Battery door for the underside of a floor robot, 100,000 a year. Take the middle of the battery bay as the datum, with heights from the floor.

The bay's mouth is 39 × 90 mm with 4 mm corners, in a belly at 10 mm, and nothing may stick out below that. Two bosses for 2.9 mm screws (heads 5.5 wide, 2.4 high) stand inside on the long centre line, 39.5 mm either side of the middle, and end at 14.6 mm. The pack is 67 mm long, 37.2 wide and 18.6 high, weighs 105 g, and must rest at 12 mm. Foam above presses it down with up to 13 N. The mouth has a notch for a fingernail in one long side. The battery is changed once in the robot's life, if at all, and needs a tool to reach.

A flat ABS moulding, 38.6 × 89.6 × 2 mm, fills the mouth with 0.2 mm to spare on each side. It lies flush with the belly, and its inner face at 12 mm is the pack's seat.

At each end a hollow post, 9.2 mm wide, rises to meet the boss at 14.6 mm. The screw's head sits inside it, 0.4 mm above the belly, so nothing scrapes on the floor.

The pack is stiff and its ends lie 6 mm inside the screws. As the door begins to sag, the foam's 13 N moves to those ends, so 2 mm needs no ribs, which would only lift the pack. The notch in the bay serves to lift the door, so the plate itself stays plain.

The part in FreeCAD (millimetres):

```python
"""Hatch."""

import math

import FreeCAD as App
import Part
from FreeCAD import Vector

SIDES = (-1, 1)
DRAFT = 1
BIG = (6, 2.3, 3.2)
BELLY_Z = 10
BAY = (39, 90)
HATCH_SCREWS, HATCH_SEAT = [(0, s * 39.5) for s in SIDES], 14.6


def centred(length, width, r, z):
    """A rectangle around the origin at height z, with corners of radius r."""
    x, y = length / 2 - r, width / 2 - r
    corners = [(x, y), (-x, y), (-x, -y), (x, -y)]
    arcs = [
        Part.makeCircle(r, Vector(cx, cy, z), Vector(0, 0, 1), 90 * i, 90 * (i + 1))
        for i, (cx, cy) in enumerate(corners)
    ]
    edges = []
    for i, arc in enumerate(arcs):
        following = arcs[(i + 1) % 4]
        start = arc.valueAt(arc.LastParameter)
        end = following.valueAt(following.FirstParameter)
        edges += [arc, Part.makeLine(start, end)]
    return Part.Wire(edges)


def lean(height, draft=DRAFT):
    """How far a side leans over that height."""
    return height * math.tan(math.radians(draft))


def pad(length, width, r, z0, z1, draft=DRAFT):
    """A rounded plate from z0 up to z1. It leans in by the draft on its way."""
    d = lean(z1 - z0, draft)
    bottom = centred(length, width, r, z0)
    top = centred(length - 2 * d, width - 2 * d, r - d, z1)
    return Part.makeLoft([bottom, top], True, True)


def post(d, x, y, z0, z1, draft=DRAFT):
    """A round post from z0 to its tip at z1, where it is d across."""
    return Part.makeCone(d / 2 + lean(z1 - z0, draft), d / 2, z1 - z0, Vector(x, y, z0))


def bore(d, x, y, z0, z1, draft=0):
    """A round hole from z0, where it is d across, up to z1."""
    if draft:
        return Part.makeCone(d / 2, d / 2 - lean(z1 - z0, draft), z1 - z0, Vector(x, y, z0))
    return Part.makeCylinder(d / 2, z1 - z0, Vector(x, y, z0))


hatch = pad(BAY[0] - 0.4, BAY[1] - 0.4, 3.8, BELLY_Z, BELLY_Z + 2)
for x, y in HATCH_SCREWS:
    hatch = hatch.fuse(post(9.2, x, y, BELLY_Z + 2, HATCH_SEAT))
    hatch = hatch.cut(bore(6.4, x, y, BELLY_Z, HATCH_SEAT - 1.8, DRAFT))
    hatch = hatch.cut(bore(BIG[2], x, y, BELLY_Z, HATCH_SEAT))

result = hatch.removeSplitter()
Part.show(result)
```
